This piece forms both sides and the top of an instrument's rear tower, and the left wall of the console in front of it. From the bench under the machine's front left corner (x right, y rearward, z up), the outside runs from x = 0 to 1040 and from z = 30 to 815. The tower's front wall is at y = 290. A removable rear wall with 40 mm top corners lies against y = 498, on M4 screws at x = 15 and 1025 (z = 200, 620) and x = 180, 520, 860 (z = 800). Its foot is screwed to a 2 mm sill, z = 33 to 53, which stands between the side walls on a 3 mm base plate, with its back at y = 498. A 2 mm console skin covers the left wall's front edges; its outside passes y, z = 0, 350; 170, 530; 290, 530. The left wall takes a mains inlet at y = 440, z = 120 (27.5 x 47.5, screws 40 apart); the right wall takes two 16.2 mm sockets at y = 420 and 455, z = 430. Splashes are usual. Forty are needed a year.

Splashes and a mains inlet ask for few seams, so both sides, the top and the console's left wall are one sheet of 2 mm 5052. The flat strip is about 2.57 m long: two sides of 745, a top of 960 and two shoulders of 61. The shoulders are rolled to 40 mm outside, to match the rear wall's corners. The left wall runs forward past y = 290 without a joint and stays 2 mm inside the console skin's outline.

Three flanges, 24 mm wide, are bent inward at the back to carry the rear wall. Seven 5.4 mm holes in them take M4 clinch nuts, since 2 mm of aluminium is too thin for a thread that is used at every service. The flanges stop 50 mm short of the top corners, clear of the rolled shoulders, with 3 mm reliefs at their ends. Left open, these six reliefs would be slots of 3 x 8 mm through the skin, two of them in the top, and would let splashes into a housing that holds mains. So they are welded shut after bending and ground flush, at the back too, where the rear wall lies, before the piece is coated. The program draws them closed; the blank is cut with them open. The laser cuts the inlet and socket openings in the same blank. The piece is welded into the housing and powder coated with it.

The part in build123d (millimetres):

```python
"""Hood."""

import math
from build123d import *

T = 2  # all skins
BEND_R = 2
PLATE_T = 3  # base plate
CLEAR = {3: 3.4, 4: 4.5, 5: 5.5, 6: 6.6}
CLINCH = {3: (4.2, 6.3, 1.5), 4: (5.4, 7.9, 2)}  # shank, body, height
WIDTH = 1040
DEPTH = 500
UNDER_Z = 30
FLOOR_Z = UNDER_Z + PLATE_T
TOWER_Y, TOWER_Z, TOWER_R = 290, 815, 40
KNEE_Z = 350
CONSOLE_Z = 530
SLOPE_RUN = 170
SLOPE = math.atan2(CONSOLE_Z - KNEE_Z, SLOPE_RUN)
BACK_Y = DEPTH - T
RIM_W, RIM_HOLE, RIM_END, RELIEF = 24, 15, 50, 3  # the hood's rear flanges
SILL_H = 20
SIDE_SCREWS_Z, CROSS_SCREWS_X = (200, 620), (180, 520, 860)
INLET_Y, INLET_Z, INLET_CUT, INLET_SCREWS = 440, 120, (27.5, 47.5), 20  # IEC 60320 C14, in the left wall, away from the water
SOCKET_Y, SOCKET_Z, SOCKET_HOLE = (420, 455), 430, 16.2  # sealed M12 sockets, IEC 61076-2-101: four poles for the pump, eight for the valves
PX = (1, 0, 0)
NX = (-1, 0, 0)
PY = (0, 1, 0)
NY = (0, -1, 0)
PZ = (0, 0, 1)
DOWN = (Align.CENTER, Align.CENTER, Align.MAX)


def grid(*axes):
    """Every point with one of the given x, one of the given y and one of the given z."""
    xs, ys, zs = (a if isinstance(a, (tuple, list)) else (a,) for a in axes)
    return [(x, y, z) for x in xs for y in ys for z in zs]


def on(point, normal=PZ, x=None):
    """A place at a point, with its z along the normal."""
    return Location(Plane(point, x_dir=x or (PY if abs(normal[0]) == 1 else PX), z_dir=normal))


def block(x, y, z, mode=Mode.ADD):
    with Locations((sum(x) / 2, sum(y) / 2, sum(z) / 2)):
        Box(abs(x[1] - x[0]), abs(y[1] - y[0]), abs(z[1] - z[0]), mode=mode)


def drill(points, normal, d, depth, lead=0):
    """Holes into the face that looks along the normal."""
    with Locations(*[on(p, normal) for p in points]):
        Cylinder(d / 2, depth, align=DOWN, mode=Mode.SUBTRACT)
        if lead:
            Cone(d / 2, d / 2 + lead, lead, align=DOWN, mode=Mode.SUBTRACT)


def folded(plane, *points, radius=BEND_R):
    """The section of bent sheet. The points follow its outside, turning clockwise."""
    with BuildSketch(plane) as section:
        with BuildLine():
            FilletPolyline(*points, radius=radius + T)
            offset(amount=T, side=Side.RIGHT)
        make_face()
    return section.sketch


def outline(plane, *corners):
    """A polygon; a third number rounds that corner."""
    with BuildSketch(plane) as shape:
        Polygon(*[c[:2] for c in corners], align=None)
        for x, y, *radius in corners:
            if radius:
                fillet(shape.vertices().sort_by_distance((x, y, 0))[0], radius[0])
    return shape.sketch


def across_y(y):
    """The plane at y whose sketch axes are x and z."""
    return Plane.XZ.offset(-y)


INLET = on((0, INLET_Y, INLET_Z), NX, NY)
HOOD_NUTS = grid((RIM_HOLE, WIDTH - RIM_HOLE), BACK_Y, SIDE_SCREWS_Z) + grid(CROSS_SCREWS_X, BACK_Y, TOWER_Z - RIM_HOLE)


def console_outline(x, bottom):
    """What lies under the console's skin."""
    knee, brow = KNEE_Z - T * math.tan(math.pi / 4 - SLOPE / 2), SLOPE_RUN + T * math.tan(SLOPE / 2)
    return outline(Plane.YZ.offset(x), (T, bottom), (TOWER_Y, bottom), (TOWER_Y, CONSOLE_Z - T), (brow, CONSOLE_Z - T, BEND_R), (T, knee, BEND_R))


rim_z, rim_x, root = (FLOOR_Z + SILL_H + RELIEF, TOWER_Z - RIM_END), (RIM_END, WIDTH - RIM_END), BACK_Y - 4 * T
with BuildPart() as hood:
    extrude(folded(across_y(TOWER_Y), (0, UNDER_Z), (0, TOWER_Z), (WIDTH, TOWER_Z), (WIDTH, UNDER_Z), radius=TOWER_R - T), BACK_Y - TOWER_Y, dir=PY)
    extrude(console_outline(0, UNDER_Z), T, dir=PX)
    # the blank has a relief, 3 x 8, at each end of the flanges; all six are drawn as they are after bending, welded shut and ground flush
    block((0, WIDTH), (root, BACK_Y), rim_z, Mode.SUBTRACT)
    block(rim_x, (root, BACK_Y), (TOWER_Z - T, TOWER_Z), Mode.SUBTRACT)
    extrude(folded(Plane.XY.offset(rim_z[0]), (0, root), (0, BACK_Y), (RIM_W, BACK_Y)), rim_z[1] - rim_z[0], dir=PZ)
    extrude(folded(Plane.XY.offset(rim_z[0]), (WIDTH - RIM_W, BACK_Y), (WIDTH, BACK_Y), (WIDTH, root)), rim_z[1] - rim_z[0], dir=PZ)
    extrude(folded(Plane.YZ.offset(rim_x[0]), (root, TOWER_Z), (BACK_Y, TOWER_Z), (BACK_Y, TOWER_Z - RIM_W)), rim_x[1] - rim_x[0], dir=PX)
    drill(HOOD_NUTS, PY, CLINCH[4][0], T)
    drill(grid(WIDTH, SOCKET_Y, SOCKET_Z), PX, SOCKET_HOLE, T)
    with BuildSketch(Plane(INLET)):
        RectangleRounded(*INLET_CUT, 1)
        with GridLocations(2 * INLET_SCREWS, 1, 2, 1):
            Circle(CLEAR[3] / 2)
    extrude(amount=-T, mode=Mode.SUBTRACT)

result = hood.part
```
